In the gear case of a robot's wrist, one shaft takes torque from a large wheel and passes it on at 5:1. Levels count from the floor of the case. Two roller bearings, 20 × 47 × 14 mm, lie from −14 to 0 and from 87 to 101 mm. The driving wheel has a 25 mm bore with an 8 mm keyway and sits from 5 to 23 mm. The driven wheel has 90 teeth of module 2 at 25 degrees with a profile shift of −0.4, lies from 53 to 85 mm, and its axis is 108 mm away. Design the shaft with its own teeth. It carries 152 Nm continuously and 215 Nm at peaks, reverses often and runs in oil. 800 shafts are made a year.

A ratio of 5:1 against 90 teeth gives 18 teeth, and a shift of +0.4 keeps the 108 mm centres while it thickens the tooth roots. I cut the teeth into the shaft itself, because a separate pinion would have little wall left round a bore.

The teeth run from 52 to 86 mm, 1 mm past the wheel at each end. They carry 152 / 0.018 = 8.4 kN all day, so the steel is 16MnCr5, hobbed, case-hardened and ground on flanks and seats.

The wheel seat is 25.04 mm for a 25 mm bore. That grip gives about 160 MPa of pressure and holds roughly 300 Nm by friction. The key, only 16 mm long, is a second safeguard and could not carry the torque alone. A 30 mm shoulder at 23 mm sets the wheel's place and stays below the tooth roots, so the hob runs out over it. Bearing journals are 20.02 mm.

CAD program (build123d, mm):

```python
"""First shaft."""

import math
from dataclasses import dataclass
from build123d import *

GRIP = 0.04  # goes on a shaft that is pressed in
SEAT = 0.02


def spot(way, level, at=(0, 0)):
    """A point by its level along an axis and its two other coordinates, in the order x, y, z."""
    u, v = at
    return Vector({"X": (level, u, v), "Y": (u, level, v), "Z": (u, v, level)}[way[-1]])


def sign(way):
    return -1 if way[0] == "-" else 1


def seat(way, level, at=(0, 0), turn=0):
    """The place of something that stands on that level with its own z along way."""
    return Location(Plane(spot(way, level, at), spot(way, 0, (1, 0)), spot(way, sign(way)))) * Rot(0, 0, turn)


def polar(radius, angle, centre=(0, 0)):
    return (centre[0] + radius * math.cos(math.radians(angle)), centre[1] + radius * math.sin(math.radians(angle)))


def broken(profile):
    """A profile of (diameter, level) with the chamfers that its third numbers give."""
    points = []
    for k, (d, z, *size) in enumerate(profile):
        if not size:
            points.append((d, z))
            continue
        for other in (profile[k - 1], profile[(k + 1) % len(profile)]):
            share = size[0] / math.hypot((other[0] - d) / 2, other[1] - z)
            points.append((d + (other[0] - d) * share, z + (other[1] - z) * share))
    return points


def turned(profile, axis="Z", at=(0, 0), radii=False):
    """A profile of (diameter, level, corner) revolved; corners are chamfers, or radii on castings."""
    with BuildPart() as solid:
        with BuildSketch(Plane.XZ) as half:
            Polygon(*[(p[0] / 2, p[1]) for p in (profile if radii else broken(profile))], align=None)
            for d, z, *size in profile if radii else ():
                if size:
                    fillet(half.vertices().sort_by_distance((d / 2, z, 0))[0], size[0])
        revolve(axis=Axis.Z)
    return seat("+" + axis, 0, at) * solid.part


@dataclass(frozen=True)
class Gear:
    module: float
    teeth: int
    shift: float
    z0: float
    z1: float
    pressure_angle: float = 20
    relief: float = 0  # ground off each flank at z0, running out at z1; too small to draw

    @property
    def tip(self):
        return self.module * (self.teeth + 2 + 2 * self.shift)

    @property
    def thinning(self):
        return 0.02 * self.module


WRIST_ANGLE = 25
FIRST_WHEEL = Gear(1.25, 116, -0.35, 5, 23, WRIST_ANGLE)  # levels from the floor of the gear case, on axes 4 and 5 alike
FIRST_SHAFT = Gear(2, 18, 0.4, 52, 86, WRIST_ANGLE)
COVER_BOSS = 87
FIRST_BEARING = (20, 47, 14)
FIRST_KEY = (25, 8, 7, 4, 16)


def tooth_gaps(gear):
    """All that the hob takes from a blank: involute flanks, with a tooth on +x."""
    m, alpha = gear.module, math.radians(gear.pressure_angle)
    pitch_r = m * gear.teeth / 2
    base_r, root_r, past_r = pitch_r * math.cos(alpha), gear.tip / 2 - 2.25 * m, gear.tip / 2 + 0.05 * m
    thick = m * (math.pi / 2 + 2 * gear.shift * math.tan(alpha)) - gear.thinning

    def half(r):
        roll = math.acos(min(base_r / r, 1))
        return math.degrees(thick / 2 / pitch_r + math.tan(alpha) - alpha - math.tan(roll) + roll)

    low = max(base_r, root_r)
    radii = [root_r] + [low + (past_r - low) * f for f in (0.1, 0.3, 0.6, 1)]
    edges, step = [], 360 / gear.teeth
    for k in range(gear.teeth):
        up = [Vector(polar(r, k * step - half(r))) for r in radii]
        down = [Vector(polar(r, k * step + half(r))) for r in reversed(radii)]
        edges += [Edge.make_spline(up), Edge.make_line(up[-1], down[0]), Edge.make_spline(down),
                  Edge.make_line(down[-1], polar(root_r, (k + 1) * step - half(root_r)))]
    return Pos(0, 0, gear.z0) * Solid.extrude(Face(Wire.make_circle(past_r + 1), [Wire(edges)]), (0, 0, gear.z1 - gear.z0))


def keyseat(key, middle):
    """The pocket in a shaft, on +x."""
    with BuildPart() as pocket:
        with BuildSketch(Plane.YZ.offset(key[0] / 2 - key[3])):
            with Locations((0, middle)):
                SlotOverall(key[4], key[1], rotation=90)
        extrude(amount=key[2])
    return pocket.part


def shaft_blank(bearing, floor, steps):
    d, wide = bearing[0] + SEAT, bearing[2]
    return [(0, floor - wide), (d, floor - wide, 1), (d, floor), *steps, (d, COVER_BOSS), (d, COVER_BOSS + wide, 1), (0, COVER_BOSS + wide)]


FIRST_SHAFT_BLANK = shaft_blank(FIRST_BEARING, 0, [
    (FIRST_KEY[0] + GRIP, 0, 0.5), (FIRST_KEY[0] + GRIP, FIRST_WHEEL.z1), (30, FIRST_WHEEL.z1), (30, FIRST_SHAFT.z0),
    (FIRST_SHAFT.tip, FIRST_SHAFT.z0), (FIRST_SHAFT.tip, FIRST_SHAFT.z1), (26, FIRST_SHAFT.z1), (26, COVER_BOSS)])


def middle(gear):
    return (gear.z0 + gear.z1) / 2


blank = FIRST_SHAFT_BLANK
gear = FIRST_SHAFT
key = FIRST_KEY
key_level = middle(FIRST_WHEEL)

with BuildPart() as shaft:
    add(turned(blank))
    add([tooth_gaps(gear), keyseat(key, key_level)], mode=Mode.SUBTRACT)

result = shaft.part
```
